- Slides out of a door's edge and locks it in its frame. Origin: cam axis, mid-thickness of this piece; y along the stroke, z outward; locked position.
- Cam: slot 6.25 wide, z 4.25 to 7; drives at y 32 locked and y 24 open, 40 N. The fixed ring round its hub is 29.5 across.
- Door: guide ribs 39.5 apart, notched from y 62 to 79 and from y 111 to 128, down to z -2.25. Edge window at y 153.5, 39.5 wide, z -4.05 to 4.25.
- Roller at the tip: 6 across, 29 long, axis at y 158, on a free-turning axle 3.2 across and 35 long.
- The frame presses the roller toward -z with 30 N. Open, nothing may pass y 153.5.
- Slides dry on polycarbonate; washed at 70 °C.
- Quantity: 400,000 a year.

Dry sliding on polycarbonate settles the material: acetal. Injection moulding gives the cam pin, the guide pins and the channel in one shot, and two side core pins form the axle's eyes.

The bar is 39 mm wide in ribs 39.5 mm apart, and 8 mm thick to fill the edge window. Solid, that would sink and warp, so it is cored from both faces to walls of 2.5 to 3 mm with ribs between. Only the two legs beside the hub and the fork's cheeks stay solid, up to about 5.5 mm thick.

The tip is a fork with a 29.5 mm gap for the roller. Its eyes are 3.4 mm, so the 3.2 mm axle turns freely. The end lies at y 161; after the 8 mm stroke it stands at 153, inside the door's edge. The inner end is cut out round the hub's ring, so the bar can move in without touching it.

A hollow 6 mm pin runs in the cam slot. Four side pins, 4 mm across, ride in the notches.

CAD program (CadQuery, mm):

```python
"""Latch bar. Drawn locked and pointing up: origin on the cam's axis, z = 0 in the middle of its thickness."""

import math

import cadquery as cq

DRAFT = 1
PLAY = 0.25  # running fits
THIN, BLEND = 2, 1  # light walls; inside corners
GAP = 1
RIB = 1.9
HUB_D = 25.5
CAM_FRONT, CAM_T, CAM_BACK = 3.25, 2.5, 8.5
PIN_D = 6
PIN_R = 32
BAR_W, BAR_START, HEAD_Y, BAR_RIB_X = 39, 12, 125, 5
BAR_T, BAR_WALL, CELL_PITCH = 8, 2.5, 9
TRUNNION_Y, TRUNNION_D, TRUNNION_L = (76, HEAD_Y), 4, 5
ROLLER_Y, ROLLER_D, ROLLER_L = 158, 6, 29
EYE_D = 3.4


def patch(x0, x1, y0, y1, z, amount):
    """A drafted block on a rectangle given by its sides: it narrows as it leaves its plane at z."""
    return (
        cq.Workplane("XY", origin=(0, 0, z))
        .moveTo((x0 + x1) / 2, (y0 + y1) / 2)
        .rect(x1 - x0, y1 - y0)
        .extrude(amount, taper=DRAFT)
    )


def hub_cone(radius, z, height):
    """A cone around the start of the bar, widening upwards from its radius at z."""
    wide = radius + height * math.tan(math.radians(DRAFT))
    return (
        cq.Workplane("YZ")
        .polyline([
            (BAR_START, z),
            (BAR_START - radius, z),
            (BAR_START - wide, z + height),
            (BAR_START, z + height),
        ])
        .close()
        .revolve(360, (BAR_START, 0), (BAR_START, 1))
    )


half, tip = BAR_W / 2, ROLLER_Y + ROLLER_D / 2
throat, fork = HUB_D / 2 + THIN + 2 * PLAY, tip - ROLLER_D - 2 * GAP

# Front half of the bar, open for the hub and the roller, then mirrored
spread = BAR_T / 2 * math.tan(math.radians(DRAFT))
slot = ROLLER_L / 2 + PLAY + spread
body = (
    cq.Workplane("XY")
    .polyline([
        (half, BAR_START),
        (half, tip - 6),
        (half - 3, tip),
        (3 - half, tip),
        (-half, tip - 6),
        (-half, BAR_START),
    ])
    .close()
    .extrude(BAR_T / 2, taper=DRAFT)
    .cut(hub_cone(throat, 0, BAR_T / 2))
    .cut(patch(-slot, slot, fork - spread, tip + 5, BAR_T / 2, -BAR_T / 2))
)
body = body.mirror("XY", union=True)

# Ribbed channel in front; the head is cored from behind
channel_y = PIN_R + PIN_D / 2 + BAR_WALL
inner, outer = BAR_RIB_X - RIB / 2, BAR_RIB_X + RIB / 2
for sides in (
    (3 - half, -outer, channel_y, HEAD_Y),
    (-inner, inner, channel_y, TRUNNION_Y[0] - RIB / 2),
    (-inner, inner, TRUNNION_Y[0] + RIB / 2, HEAD_Y),
    (outer, half - 3, channel_y, HEAD_Y),
):
    cell = patch(*sides, BAR_T / 2, BAR_WALL - BAR_T)
    body = body.cut(cell.faces("<Z").edges().fillet(BLEND))

depth = BAR_T - BAR_WALL
body = body.cut(
    patch(BAR_WALL - half, half - BAR_WALL, BAR_START + 9, PIN_R + PIN_D / 2, -BAR_T / 2, depth)
    .cut(hub_cone(throat + BAR_WALL, -BAR_T / 2, depth))
)
for i in range(4):
    x = (i - 1.5) * CELL_PITCH
    cell_half = (CELL_PITCH - THIN) / 2
    body = body.cut(
        patch(x - cell_half, x + cell_half, HEAD_Y + BAR_WALL, fork - BAR_WALL, -BAR_T / 2, depth)
    )

# Cam pin, guide pins and the eyes for the roller's axle
pin = (
    cq.Workplane("XY", origin=(0, PIN_R, BAR_T / 2))
    .circle(PIN_D / 2)
    .circle(PIN_D / 2 - 1.75)
    .extrude(CAM_BACK - CAM_FRONT - CAM_T)
)
trunnions = (
    cq.Workplane("YZ", origin=(half - 1, 0, 0))
    .pushPoints([(y, 0) for y in TRUNNION_Y])
    .circle(TRUNNION_D / 2)
    .extrude(TRUNNION_L + 1)
)
eyes = cq.Workplane("YZ").center(ROLLER_Y, 0).circle(EYE_D / 2).extrude(half, both=True)

result = body.union(pin).union(trunnions).union(trunnions.mirror("YZ")).cut(eyes)
```
